- Floor and roof of a long electrical cabinet that hangs under a vehicle's deck; one piece should serve as both.
- Datum: the cabinet's back, at the piece's outer face; u toward the doors, v into the cabinet.
- Length between the end sheets: 2,474 mm. The front plane is at u = 495.
- Door seals, 20 mm wide, press on the front plane between v = 44 and 64. Above that the front must stay open for the units.
- Upright door posts stand behind the front plane.
- On the roof, two lengthwise hangers carry the whole cabinet, about 450 kg. Their feet, 1,300 mm long, cover u = 15 to 90 and 390 to 465. Their uprights, which take the pull, rise from the feet's inner edges, at u = 90 and 390.
- Enclosure to IP54, in rain and salt air.
- 60 a year.

The piece needs a flat surface and, in front, a face for the seals. One bend gives both: a sheet 495 mm deep with a lip of 70 mm turned into the cabinet. The seal ends at 64 mm, so it lies wholly on the lip with 6 mm to spare, and the lip takes no more of the opening than that.

The lip also stiffens the front edge over 2,474 mm. That matters on the roof, where one hanger's foot ends 30 mm from it and the other begins 15 mm from the cabinet's back. But the hangers pull at their uprights, 90 mm from the back and 105 mm from the front, so the cabinet's weight bends the flat between. Half of it, 2.2 kN, on a lever of 105 mm makes 231 N m. Over the feet's 1,300 mm, the 3 mm sheet alone has a section modulus of 1,950 mm³, which would give 118 MPa at rest.

DC01 may yield from 140 MPa, so a jolt that adds a fifth to the weight could bend a plain roof for good. Four flats of S235, 25 x 10 x 480 mm, therefore cross the pan. They are welded on edge to its inside, from the back sheet forward, and spread over the hangers' length. With 4,170 mm³ between them, they carry the same load at 55 MPa, less than a quarter of their yield.

The flats end 9 mm short of the lip and reach only to v = 28, so the front stays open for the units. They are spaced unevenly, to stand clear of the door posts, the cable entries in the back and the eye of a door's check cord under the roof. The floor doesn't need them, but has them too, so that one piece serves as both; they add 3.8 kg to each.

DC01 of 3 mm bends to an inside radius of 3 mm and can be welded tight all round. There are no holes, and the flats stand alike both ways from the middle, so the floor turned over is the roof.

CAD program (build123d, mm):

```python
"""Drive cabinet pan."""

from build123d import *

CABINETS = {"Drive": (-2800, -320), "Capacitor": (-30, 730), "Control": (1040, 2580)}
CABINET_BACK_X = 940
DOOR_X = 1460
CABINET_T = 3
CABINET_LIP = 70
DOOR_DEPTH = 25
CABINET_D = DOOR_X - DOOR_DEPTH - CABINET_BACK_X
FLAT = (480, 25, 10)  # S235, on edge across the inside: they take the hangers' pull, which would bend the sheet
FLAT_ZS = (-500, -230, 230, 500)  # clear of door posts, cable entries and the check cord's eye


def outline(corners):
    """A sketch through corners (u, v), or (u, v, radius) where one is rounded."""
    with BuildSketch() as sketch:
        Polygon(*[corner[:2] for corner in corners], align=None)
        for u, v, radius in [corner for corner in corners if len(corner) == 3]:
            fillet(sketch.vertices().sort_by_distance((u, v, 0))[0], radius)
    return sketch.sketch


def fold_section(line, t, radius):
    """The section of a folded sheet whose metal lies to the left of line."""
    points = [Vector(*point) for point in line]
    lefts = [Vector(0, 0, 1).cross(b - a).normalized() for a, b in zip(points, points[1:])]
    near, far = [], []
    for point, before, after in zip(points, lefts[:1] + lefts, lefts + lefts[-1:]):
        turn, other = before.cross(after).Z, point + (before + after) * (t / (1 + before.dot(after)))
        near_r, far_r = ((), ()) if abs(turn) < 1e-9 else ((radius + t,), (radius,)) if turn > 0 else ((radius,), (radius + t,))
        near.append((point.X, point.Y, *near_r))
        far.append((other.X, other.Y, *far_r))
    return outline(near + far[::-1])


def folded(line, t, radius, length):
    with BuildPart() as piece:
        extrude(fold_section(line, t, radius), length / 2, both=True)
    return piece.part


def cabinet_length(cabinet):
    """Between the end sheets."""
    return CABINETS[cabinet][1] - CABINETS[cabinet][0] - 2 * CABINET_T


cabinet = "Drive"

with BuildPart() as pan:
    add(folded([(0, 0), (CABINET_D, 0), (CABINET_D, CABINET_LIP)], CABINET_T, CABINET_T, cabinet_length(cabinet)))
    with Locations(*[(CABINET_T, CABINET_T, z) for z in FLAT_ZS]):
        Box(*FLAT, align=(Align.MIN, Align.MIN, Align.CENTER))

result = pan.part
```
